Two sealed laser pointers, 18 mm in diameter and 50 mm long, give an underwater camera its scale: their parallel beams must lie at least 90 mm apart. Design what holds them to the camera's housing, an anodised cylinder of 84 mm with 50 mm of plain length.

With the housing's axis as datum, a separate lower clamp half ends 33 mm below it and sends up two M4 screws, 42 mm either side. Everything tilts as one between walls 83 mm to each side, and another camera occupies the space underneath. The lens ring in front is 92 mm across, and the beams must pass it. Each pointer must be replaceable alone. Loads are its own weight and the odd knock, in sea water; 40 a year.

Acetal grips an anodised housing without scratching it, needs no coating and reams cleanly. A 12 mm sheet, routed to outline, gives the whole part, and both laser seats are reamed square to the same face, which keeps the beams parallel.

An arch 5 mm thick goes over the housing and ends 31 mm below its axis. That leaves 2 mm to the lower half, so the M4 screws can draw the clamp tight. Their threads run up into the arch's feet.

Short arms carry the seats 53 mm up and 53 mm out. The beams are then 106 mm apart, and each pointer passes the lens ring with about 20 mm to spare. The eyes end 68 mm from the middle, 15 mm inside the walls.

Each eye has 3 mm of wall inboard and 6 mm outboard. The thicker side holds an M3 set screw, so one pointer can be changed without loosening the clamp or the other beam.

The model, in OpenSCAD:

```openscad
// Laser strap.

$fn = 96;
eps = 0.01;

SIDES = [-1, 1];  // starboard, port
MAIN_D = 84;
STRAP_T = 12;
STRAP_D = 94;
STRAP_LUG = -31;
STRAP_SCREW_Y = 42;
LASER_Y = 53;
LASER_UP = 53;
LASER_D = 18;
LASER_WALL = [3, 6];
LASER_SCREW_Y = LASER_Y + LASER_D / 2 + LASER_WALL[1];
ARM_W = 7;
ARM_FILLET = 3.5;

// Blind tapped hole, from the origin up along z.
module tapped(m, pitch, length) {
    d = m - pitch;
    depth = length + 2 * pitch;
    rotate_extrude()
        polygon([
            [0, -eps], [m / 2, -eps], [m / 2, length],
            [d / 2, length], [d / 2, depth], [0, depth + 0.3 * d]
        ]);
}

module strap_outline() {
    circle(d = STRAP_D, $fn = 192);
    translate([-STRAP_D / 2, STRAP_LUG])
        square([STRAP_D, -STRAP_LUG]);
    for (s = SIDES) {
        rotate(atan2(LASER_UP, s * LASER_Y))
            translate([0, -ARM_W / 2])
                square([norm([LASER_Y, LASER_UP]), ARM_W]);
        translate([s * (LASER_Y + (LASER_WALL[1] - LASER_WALL[0]) / 2), LASER_UP])
            circle(d = LASER_D + LASER_WALL[0] + LASER_WALL[1]);
    }
}

module strap_face() {
    difference() {
        // Fillets where the arms meet the ring and the laser bosses.
        offset(r = -ARM_FILLET) offset(delta = ARM_FILLET)
            strap_outline();
        translate([-STRAP_D, STRAP_LUG - 40])
            square([2 * STRAP_D, 40]);
        circle(d = MAIN_D, $fn = 192);
        translate([0, STRAP_LUG])
            square([64, 20], center = true);
    }
}

difference() {
    linear_extrude(STRAP_T)
        strap_face();

    for (s = SIDES) {
        // M4 strap screws
        translate([s * STRAP_SCREW_Y, STRAP_LUG, STRAP_T / 2])
            rotate([-90, 0, 0])
                tapped(4, 0.7, 9.5);

        // Reamed laser seats
        translate([s * LASER_Y, LASER_UP, -eps])
            cylinder(d = LASER_D, h = STRAP_T + 2 * eps);

        // M3 laser screws, tapped through the outer wall
        translate([s * LASER_SCREW_Y, LASER_UP, STRAP_T / 2])
            rotate([0, -90 * s, 0])
                translate([0, 0, -eps])
                    cylinder(d = 3, h = LASER_WALL[1] + 1 + eps);
    }
}
```
